This shaft turns a gripper 180° and passes it four air lines. Positions are axial, from the housing's middle, rear positive.

- Two opposed racks: module 1, 20°, pitch lines 9 mm from the axis, tips 8 mm, at −6.7 to 6.7.
- Bearings, fitted from the rear: 20 × 32 × 7 from −19.5, 15 × 24 × 5 from 11.5; then a 1 mm shim and a DIN 471 ring.
- Pressed-on lip ring: bore 21.5, −21.6 to −19.5. Switch cams need a 3 mm groove before it, centred at −23.9, floor 28, rim 36.
- Air spindle: 8 mm, pressed in to 11; four passages on a 4.2 circle.
- Tool plate: four M4 and two 3 H7 pins on a 22 circle; four O-rings 2.5 × 1 on 7.5. It must clear −28.5.

Loads: 708 N sideways at the teeth, 404 N on one tooth, 450 N across the tool face. Drills reach ten diameters. 1,500 yearly.

Pitch lines at 9 mm and module 1 give 18 teeth. I trim their tips to 19.9 mm so that the 20 mm bearing passes over them. The rear seat is 14.98 mm, which slips between the rack tips with 0.5 mm a side and lets the rear bearing slide on.

Necks of 14.8 mm beside the teeth give the hob its run-out. With both loads acting together the bending moment there is about 7.2 N m, and 7,200 / 290 = 25 MPa. The teeth decide the material: 42CrMo4, with the teeth induction hardened.

No drill could make the air passages in one go. Holes of 2.8 mm enter 27.4 mm from the tool face, and holes of 2.1 mm enter 14.7 mm from the spindle's socket. They overlap sideways under the teeth.

The tool face is a 30 mm boss at −29.1, which holds the plate 0.6 mm clear. The shaft is turned in two holdings, drilled, hobbed and hardened, and its seats are ground.

The model, in CadQuery:

```python
"""Pinion shaft."""

from math import acos, cos, degrees, pi, radians, sin, tan
import cadquery as cq

DRILL_POINT = 140
LEAD_IN = 0.3
HEIGHT = 34
FACE_Y = HEIGHT / 2
COLLAR_H = 2.5
COLLAR_Y = -FACE_Y - COLLAR_H
FRONT_BEARING_BORE, FRONT_BEARING_WIDTH = 20, 7
REAR_BEARING_BORE, REAR_BEARING_WIDTH = 15, 5
FRONT_SHOULDER_Y, REAR_SHOULDER_Y = COLLAR_Y + FRONT_BEARING_WIDTH, 11.5
SEAT_GRIP = 0.01
SEAT_PLAY = 0.02
PRESS = 0.03
FRONT_SEAT_D = FRONT_BEARING_BORE + SEAT_GRIP
REAR_SEAT_D = REAR_BEARING_BORE - SEAT_PLAY
MODULE = 1
TEETH = 18
PRESSURE_ANGLE = 20
BACKLASH = 0.04
PITCH_R, TOOTH_PITCH = MODULE * TEETH / 2, pi * MODULE
ROOT_R = PITCH_R - 1.25 * MODULE
TIP_D = 19.9  # trimmed to pass the front bearing
TEETH_FROM, TEETH_TO, TEETH_LEAD = -4, 7, 0.8
FLANGE_D, FLANGE_T, FLANGE_GAP, FLANGE_CHAMFER, CAM_GROOVE_W = 36, 8, 0.4, 1, 3
FLANGE_BACK_Y = COLLAR_Y - FLANGE_GAP
FLANGE_FRONT_Y = FLANGE_BACK_Y - FLANGE_T
TOOL_BOSS_D, TOOL_BOSS_H = 30, 1.2  # lifts a tool plate clear of the sensor holder
TOOL_FACE_Y = FLANGE_FRONT_Y - TOOL_BOSS_H
CAM_Y = FLANGE_BACK_Y - FLANGE_T / 2
CAM_FLOOR_D = 28
CAM_UNDERCUT = 0.8
HUB_BACK_Y = CAM_Y + CAM_GROOVE_W / 2 + CAM_UNDERCUT
CAM_RING_BORE_D = 21.5
CAM_RING_SEAT_TO = COLLAR_Y - 0.2
NECK_D, SHAFT_END_Y = 14.8, 20
REAR_SEAT_FROM = REAR_SHOULDER_Y - 1
SHIM_T = 1
SHIM_Y = REAR_SHOULDER_Y + REAR_BEARING_WIDTH
CLIP_Y = SHIM_Y + SHIM_T
CLIP_GROOVE_D, CLIP_GROOVE_W, CLIP_T = 14.3, 1.1, 1  # DIN 471 for a shaft of 15
CLIP_GROOVE = (CLIP_Y + CLIP_T - CLIP_GROOVE_W, CLIP_Y + CLIP_T)
TOOL_PCD, TOOL_THREAD_ANGLES, TOOL_PIN_ANGLES = 22, (45, 135, 225, 315), (0, 180)
TOOL_THREAD = (3.3, 6.1, 4, 5, LEAD_IN)  # d, depth, thread, thread depth, chamfer
TOOL_PIN, TOOL_PIN_PILOT = (3, 5), (2.8, 6)  # d, depth
OUTLET_PCD, OUTLET_D, OUTLET_DEPTH, OUTLET_HOLE = 7.5, 4.4, 0.8, (2.8, 27.4)
SPINDLE_D = 8
SPINDLE_FROM = 11
SOCKET_D = SPINDLE_D - 0.02
PASSAGE_D, PASSAGE_PCD = 2.1, 4.2
SOCKET_HOLE = (PASSAGE_D, 14.7)
PASSAGE_ANGLES = (0, 90, 180, 270)


def polar(r, angle):
    return r * cos(radians(angle)), r * sin(radians(angle))


def point_length(d, point=DRILL_POINT):
    return d / 2 / tan(radians(point / 2))


def turned(profile):
    """A solid of revolution about Z from (diameter, z) corners."""
    return (
        cq.Workplane("XZ")
        .polyline([(d / 2, z) for d, z in profile])
        .close()
        .revolve(360, (0, 0, 0), (0, 1, 0))
    )


def drill(places, d, depth, thread=0, thread_depth=0, chamfer=0):
    """The tools for a drilled hole, down from each place."""
    mouth = thread or d
    profile = [(0, 0), (mouth + 2 * chamfer, 0)]
    if chamfer:
        profile += [(mouth, -chamfer)]
    if thread:
        profile += [(thread, -thread_depth), (d, -thread_depth)]
    tool = turned(profile + [(d, -depth), (0, -depth - point_length(d))]).val()
    return places.eachpoint(lambda loc: tool.moved(loc), True)


def sink(places, d, depth, lead_in=0):
    """The tools for a flat-bottomed bore, down from each place."""
    mouth = [(d + 2 * lead_in, 0), (d, -lead_in)] if lead_in else [(d, 0)]
    tool = turned([(0, 0), *mouth, (d, -depth), (0, -depth)]).val()
    return places.eachpoint(lambda loc: tool.moved(loc), True)


def tooth_gaps():
    """The space around involute teeth, one of them on +X."""
    base_r = PITCH_R * cos(radians(PRESSURE_ANGLE))

    def involute(r):
        return tan(acos(base_r / r)) - acos(base_r / r)

    def half_angle(r):
        return degrees((TOOTH_PITCH / 2 - BACKLASH) / (2 * PITCH_R) + involute(PITCH_R) - involute(r))

    radii = [base_r + (TIP_D / 2 - base_r) * k / 4 for k in range(5)]
    foot, step = half_angle(radii[0]), 360 / TEETH
    outline = (
        cq.Workplane("XY", origin=(0, 0, TEETH_FROM))
        .circle(TIP_D)
        .moveTo(*polar(ROOT_R, -foot))
    )
    for k in range(TEETH):
        middle = k * step
        rising = [polar(r, middle - half_angle(r)) for r in radii]
        falling = [polar(r, middle + half_angle(r)) for r in reversed(radii)]
        outline = (
            outline.lineTo(*rising[0])
            .spline(rising[1:], includeCurrent=True)
            .threePointArc(polar(TIP_D / 2, middle), falling[0])
            .spline(falling[1:], includeCurrent=True)
            .lineTo(*polar(ROOT_R, middle + foot))
            .threePointArc(polar(ROOT_R, middle + step / 2), polar(ROOT_R, middle + step - foot))
        )
    return outline.close().extrude(TEETH_TO - TEETH_FROM)


def shaft_profile():
    """(diameter, z) from the rear end to the flange's rim."""
    rear, front = REAR_SEAT_D, FRONT_SEAT_D
    ring_seat, groove_y = CAM_RING_BORE_D + PRESS, CAM_Y - CAM_GROOVE_W / 2
    lead = LEAD_IN
    return [
        (rear - 2 * lead, SHAFT_END_Y), (rear, SHAFT_END_Y - lead), (rear, REAR_SEAT_FROM),
        (NECK_D, REAR_SEAT_FROM), (NECK_D, TEETH_TO),
        (TIP_D - 2 * TEETH_LEAD, TEETH_TO), (TIP_D, TEETH_TO - TEETH_LEAD), (TIP_D, TEETH_FROM),
        (NECK_D, TEETH_FROM), (NECK_D, FRONT_SHOULDER_Y),
        (front - 2 * lead, FRONT_SHOULDER_Y), (front, FRONT_SHOULDER_Y - lead), (front, CAM_RING_SEAT_TO),
        (ring_seat - 2 * lead, CAM_RING_SEAT_TO), (ring_seat, CAM_RING_SEAT_TO - lead), (ring_seat, HUB_BACK_Y),
        (CAM_FLOOR_D, HUB_BACK_Y), (CAM_FLOOR_D, groove_y), (FLANGE_D, groove_y),
    ]


def tool_side_profile():
    """(diameter, z) from the tool face to the flange's rim."""
    return [(TOOL_BOSS_D - 2 * LEAD_IN, TOOL_FACE_Y), (TOOL_BOSS_D, TOOL_FACE_Y + LEAD_IN), (TOOL_BOSS_D, FLANGE_FRONT_Y),
            (FLANGE_D - 2 * FLANGE_CHAMFER, FLANGE_FRONT_Y), (FLANGE_D, FLANGE_FRONT_Y + FLANGE_CHAMFER)]


def on_passages(z):
    return cq.Workplane("XY", origin=(0, 0, z)).pushPoints([polar(PASSAGE_PCD / 2, angle) for angle in PASSAGE_ANGLES])


def on_tool_face(pcd, angles):
    """Places on the tool face, seen from the tool, so the angles run the other way."""
    face = cq.Plane(origin=(0, 0, TOOL_FACE_Y), xDir=(1, 0, 0), normal=(0, 0, -1))
    return cq.Workplane(face).pushPoints([polar(pcd / 2, -angle) for angle in angles])


def ring(inner_d, outer_d, z0, z1):
    return turned([(inner_d, z0), (outer_d, z0), (outer_d, z1), (inner_d, z1)])


socket = cq.Workplane("XY", origin=(0, 0, SHAFT_END_Y)).pushPoints([(0, 0)])
pins = on_tool_face(TOOL_PCD, TOOL_PIN_ANGLES)
outlets = on_tool_face(OUTLET_PCD, PASSAGE_ANGLES)

shaft = (
    turned([(0, SHAFT_END_Y), *shaft_profile(), *reversed(tool_side_profile()), (0, TOOL_FACE_Y)])
    .cut(tooth_gaps())
    .cut(ring(CLIP_GROOVE_D, TIP_D, *CLIP_GROOVE))
    .cut(sink(socket, SOCKET_D, SHAFT_END_Y - SPINDLE_FROM, LEAD_IN))
    .cut(drill(on_tool_face(TOOL_PCD, TOOL_THREAD_ANGLES), *TOOL_THREAD))
    .cut(sink(pins, *TOOL_PIN, LEAD_IN))
    .cut(drill(pins, *TOOL_PIN_PILOT))
)
# each passage is two drillings that meet under the teeth, one from its outlet and one from the socket's floor
shaft = (
    shaft.cut(sink(outlets, OUTLET_D, OUTLET_DEPTH))
    .cut(drill(outlets, *OUTLET_HOLE))
    .cut(drill(on_passages(SPINDLE_FROM), *SOCKET_HOLE))
)

result = shaft
```
